One person must be able to lift the tail of a 42 kg robot by hand. Datum: the rear face of a steel cross beam, on the centre line, at grip height; distances are measured rearwards.

- The beam is 4 mm thick, with 6.6 mm holes at 72 mm either side and 3 mm below the datum. M6 x 25 screws come through it from inside.
- A thin sheet skirt stands between 2.5 and 4 mm behind the beam, with 26 mm holes centred 72 mm either side at grip height. It must carry none of the load.
- The deck's underside lies 14 mm above the datum and ends 16 mm behind the beam. Above it the housing rises rearwards at 45 degrees, from 18 mm above the datum at the skirt.
- Load: 250 N upwards at the middle of the grip.
- It is used with gloves, and should have no sharp edges.
- 200 a year.

A smooth bow with thick feet would need a mould. At 200 a year sintered PA12 gives the same shape without one.

The bar is 20 mm thick and runs in to a rounded point, which leaves 55 mm between skirt and grip for a gloved hand. It droops 4 degrees, away from the housing. Round 22 mm pads pass through the skirt's holes and stand on the beam, and the flared feet stop 1 mm short of the skirt.

Threads in nylon would strip, so each foot has a cross hole for a steel barrel nut, 15 mm from the beam. Lifting opens the joint at the bottom, and the low screws pull there.

Two sections work hardest. At the cross hole half the load, 125 N, acts 54 mm away, and over 717 mm³, boss included, that is 9 MPa. The middle of the grip sees at most 125 x 72 / 785 = 11 MPa, if the feet can turn. The higher is about a quarter of what the nylon bears.

Plain feet would have sharp 27 mm rims, so these have a 1 mm radius. A cross hole cut straight into the round foot would have a sharp, uneven mouth. Each therefore comes out through a 16 mm boss, whose flat end is rounded by 1 mm inside and out. The flares narrow to 16 mm and end inside the bar; at 18 mm their tips would stand up to 0.8 mm proud of it.

The part in build123d (millimetres):

```python
"""Handle. A bow that leaves the skirt along -x, runs in to a rounded point and droops a little.

The origin is on the centre line at grip height, 5 mm behind the beam's rear face; x points forward, z up.
"""

from build123d import *

SKIRT_T = 1.5
SKIRT_GAP = 2.5
HANDLE_D = 20
HANDLE_Y = 72
HANDLE_DROOP = 4
HANDLE_SHOULDER, HANDLE_REACH, HANDLE_BEND, HANDLE_FOOT = 26, 67, 20, (27, 16, 22)  # foot: across its root, across its tip (inside the bar), long
HANDLE_PAD_D = 22
HANDLE_BOSS, HANDLE_EDGE = 16, 1  # boss round each cross hole; radius of the edges in a hand's reach
HANDLE_GAP = 1
HANDLE_SCREW_DROP, CROSS_DOWEL, DOWEL_DEPTH = 3, (10, 13), 15  # each screw pulls low in its foot, on a steel cross dowel
CLEAR = {3: 3.4, 4: 4.5, 5: 5.5, 6: 6.6, 8: 9}
UP = (Align.CENTER, Align.CENTER, Align.MIN)


def holes(points, d, depth, plane=Plane.XY):
    """Round holes from a plane, along its normal for a positive depth."""
    with BuildSketch(plane) as circles:
        with Locations(*points):
            Circle(d / 2)
    extrude(circles.sketch, amount=depth, dir=plane.z_dir, mode=Mode.SUBTRACT)


HANDLE_PAD = HANDLE_GAP + SKIRT_T + SKIRT_GAP
HANDLE_SCREWS = [(y, -HANDLE_SCREW_DROP) for y in (-HANDLE_Y, HANDLE_Y)]
DOWEL_X, DOWEL_TOP = HANDLE_PAD - DOWEL_DEPTH, CROSS_DOWEL[1] / 2 - HANDLE_SCREW_DROP

with BuildPart() as boss:  # gives a cross hole a flat mouth, which takes a radius
    Cylinder(HANDLE_BOSS / 2, HANDLE_FOOT[0] / 2, align=UP)
    fillet(boss.edges().group_by(Axis.Z)[0], HANDLE_EDGE)

corners = [(HANDLE_PAD, -HANDLE_Y), (-HANDLE_SHOULDER, -HANDLE_Y), (-HANDLE_REACH, 0), (-HANDLE_SHOULDER, HANDLE_Y), (HANDLE_PAD, HANDLE_Y)]
with BuildPart() as handle:
    with BuildLine(Plane(Rot(0, -HANDLE_DROOP, 0))) as centre:
        FilletPolyline(*corners, radius=HANDLE_BEND)
    with BuildSketch(Plane(centre.wire() @ 0, z_dir=centre.wire() % 0)):
        Circle(HANDLE_D / 2)
    sweep(path=centre.wire())
    split(bisect_by=Plane.YZ, keep=Keep.BOTTOM)
    with Locations(*[Pos(0, y, 0) * Rot(0, -90, 0) for y in (-HANDLE_Y, HANDLE_Y)]):
        Cone(HANDLE_FOOT[0] / 2, HANDLE_FOOT[1] / 2, HANDLE_FOOT[2], align=UP)  # flared feet
    fillet(handle.edges().filter_by(GeomType.CIRCLE).group_by(Axis.X)[-1], HANDLE_EDGE)  # their rims
    with Locations(*[(DOWEL_X, y, -HANDLE_FOOT[0] / 2) for y in (-HANDLE_Y, HANDLE_Y)]):
        add(boss.part)
    with BuildSketch(Plane.YZ):
        with Locations((-HANDLE_Y, 0), (HANDLE_Y, 0)):
            Circle(HANDLE_PAD_D / 2)
    extrude(amount=HANDLE_PAD)
    holes(HANDLE_SCREWS, CLEAR[6], -DOWEL_DEPTH - 8, Plane.YZ.offset(HANDLE_PAD))
    holes([(DOWEL_X, y) for y, _ in HANDLE_SCREWS], CROSS_DOWEL[0] + 0.3, -HANDLE_FOOT[0], Plane.XY.offset(DOWEL_TOP))
    rounds = handle.edges().filter_by(GeomType.CIRCLE)
    fillet([e for e in rounds if e.radius < CROSS_DOWEL[0] / 2 + 0.5 and e.center().Z < DOWEL_TOP - CROSS_DOWEL[1]], HANDLE_EDGE)  # the cross holes' mouths

result = handle.part
```
